On a robot finger's servo, this spool winds the second of two opposed lines and is turned by hand to tension it. Heights count from the underside of a ratchet wheel 2.4 mm thick, whose four pawls reach 8.85 mm from the axis and meet the spool 49° from their own direction. The 0.4 mm line arrives at 4.4 mm and is pulled with 78 N by the servo's continuous 0.29 N·m, and with 270 N by its 1.0 N·m at stall. An M2 x 8 screw on the axis holds the stack together, but only snugly, so that the spool can still be clicked round; its head must seat at 3.6 mm. Outermost is a 4 x 8 x 3 bearing, from 6.4 to 9.4 mm, on a fixed peg, and a metal bar crosses 0.5 mm beyond it. The next spool's axis is 21.5 mm away. Needed: 800 a year, for indoor use.

Three jobs are stacked on one axis: a toothed ring below, the drum in the middle, and a grip with the bearing's seat on top. Fused from PA12 powder (Multi Jet Fusion) with its axis upright, the piece has teeth that come out true enough: the pawls reach 0.5 mm behind them, and the print strays by 0.1 to 0.15 mm. The ring juts out 6.8 mm beyond the drum, but the powder carries it, and is then blown out of the groove.

The ring is 20.6 mm across, which leaves 0.9 mm to the next one. Its 24 teeth give clicks of 15°, or about 1 mm of line. A 7 mm drum puts the line at 3.7 mm, where 0.29 N·m pulls with 78 N; the screw's head sinks into the drum and leaves a wall of 1.4 mm. At stall, 270 N twists this wall with 17 MPa and, with four fifths of the pull on the peg, bends it with 26 MPa: together 34 MPa of tension, about what PLA printed from filament bears across its layers. Even a solid drum would see 30 MPa, so the cure is the material: PA12 fused from powder bears about 48 MPa in every direction. That is 1.4 times this tension, and 1.2 times the 39 MPa at which a tough plastic counts tension and shear together. The margin is small, and warmth takes from it, so a spool must hold a stalled servo's pull, at working warmth, in a test before the series is printed.

The grip is 15 mm across, with 24 notches for the fingers. It holds the bearing in a seat 0.04 mm undersize, which is bored after printing, so the peg takes most of the line's side pull off the servo's shaft. The line comes up through a 1.2 mm hole to a pocket 2.2 mm deep, which keeps its knot clear of the bar.

CAD program (CadQuery, mm):

```python
"""Top spool. z counts from the face of the servo's horn; the ratchet wheel's underside lies at z = 5.5."""

import math
import cadquery as cq

BEARING_D = 8
BEARING_W = 3
PRESS = 0.04
LEAD_IN = 0.3
SEAT_RELIEF_D = 6
TENDON_HOLE = 1.2
KNOT_D = 2.8
SPOOL_D, RING_D, DRUM_D, DRUM_W, SPOOL_FOOT, SPOOL_KNOT = 18, 20.6, 7, 2, 3.5, (0, -6.2)
RATCHET_T = 2.4
RATCHET_TEETH = 24
RATCHET_TIP_R = 8.35
RATCHET_ROOT_R = 8.95
PAWL_LINE = 6.7
PAWL_PLAY = 0.1
SPOOL_WEB = 1
SPOOL_GRIP_D = 15
SPOOL_NOTCHES = 24
RATCHET_Z = SPOOL_FOOT + DRUM_W
TOP_DRUM_Z = RATCHET_Z + RATCHET_T + SPOOL_WEB
SPOOL_BEARING_Z = TOP_DRUM_Z + DRUM_W + SPOOL_WEB
CLEAR = {2: 2.4, 2.5: 2.9, 3: 3.4, 4: 4.5, 6: 6.6}
HEAD = {2: 4.2, 3: 6.5, 4: 8, 6: 11}


def polar(r, angle):
    return r * math.cos(math.radians(angle)), r * math.sin(math.radians(angle))


def turned(profile):
    """Revolves (radius, z) corners about z."""
    return cq.Workplane("XZ").polyline(profile).close().revolve(360, (0, 0, 0), (0, 1, 0))


RETAINING_Z = TOP_DRUM_Z + 0.2
PAWL_R = RATCHET_ROOT_R - PAWL_PLAY
PAWL_ANGLE = math.degrees(math.asin(PAWL_LINE / PAWL_R))  # where a pawl's end meets its tooth

step, web, grip = 360 / RATCHET_TEETH, RATCHET_Z + RATCHET_T, TOP_DRUM_Z + DRUM_W
top = SPOOL_BEARING_Z + BEARING_W

part = turned([(0, RATCHET_Z), (RING_D / 2, RATCHET_Z), (RING_D / 2, TOP_DRUM_Z), (DRUM_D / 2, TOP_DRUM_Z), (DRUM_D / 2, grip), (SPOOL_GRIP_D / 2 - 0.8, grip),
               (SPOOL_GRIP_D / 2, grip + 0.8), (SPOOL_GRIP_D / 2, top), (0, top)])

teeth = [polar(r, PAWL_ANGLE + k * step) for k in range(RATCHET_TEETH) for r in (RATCHET_TIP_R, RATCHET_ROOT_R)]
part = part.cut(cq.Workplane("XY", origin=(0, 0, RATCHET_Z)).polyline(teeth).close().extrude(RATCHET_T))

# The seat is drawn at its finished size; the print leaves 0.5 in its diameter to bore out
seat = BEARING_D / 2 - PRESS / 2
part = part.cut(turned([(0, web), (CLEAR[2] / 2 - 0.1, web), (CLEAR[2] / 2 - 0.1, RETAINING_Z), (HEAD[2] / 2, RETAINING_Z), (HEAD[2] / 2, SPOOL_BEARING_Z - 0.8),
                        (SEAT_RELIEF_D / 2, SPOOL_BEARING_Z), (seat, SPOOL_BEARING_Z), (seat, top - LEAD_IN), (seat + LEAD_IN, top), (0, top)]))

# A knurl to tension it by, and the line's hole with a pocket that keeps its knot clear of the bar
knurl = (
    cq.Workplane("XY", origin=(0, 0, SPOOL_BEARING_Z + 0.8))
    .polarArray(SPOOL_GRIP_D / 2, 180 / SPOOL_NOTCHES, 360, SPOOL_NOTCHES)
    .circle(0.55)
    .extrude(BEARING_W)
)
line_hole = (
    cq.Workplane("XY", origin=(0, 0, grip - 0.1))
    .moveTo(*SPOOL_KNOT)
    .circle(TENDON_HOLE / 2)
    .extrude(top - grip + 0.1)
)
knot_pocket = (
    cq.Workplane("XY", origin=(0, 0, top - 2.2))
    .moveTo(-KNOT_D / 2, -SPOOL_D)
    .lineTo(-KNOT_D / 2, SPOOL_KNOT[1])
    .threePointArc((0, SPOOL_KNOT[1] + KNOT_D / 2), (KNOT_D / 2, SPOOL_KNOT[1]))
    .lineTo(KNOT_D / 2, -SPOOL_D)
    .close()
    .extrude(2.2)
)

result = part.cut(knurl).cut(line_hole).cut(knot_pocket)
```
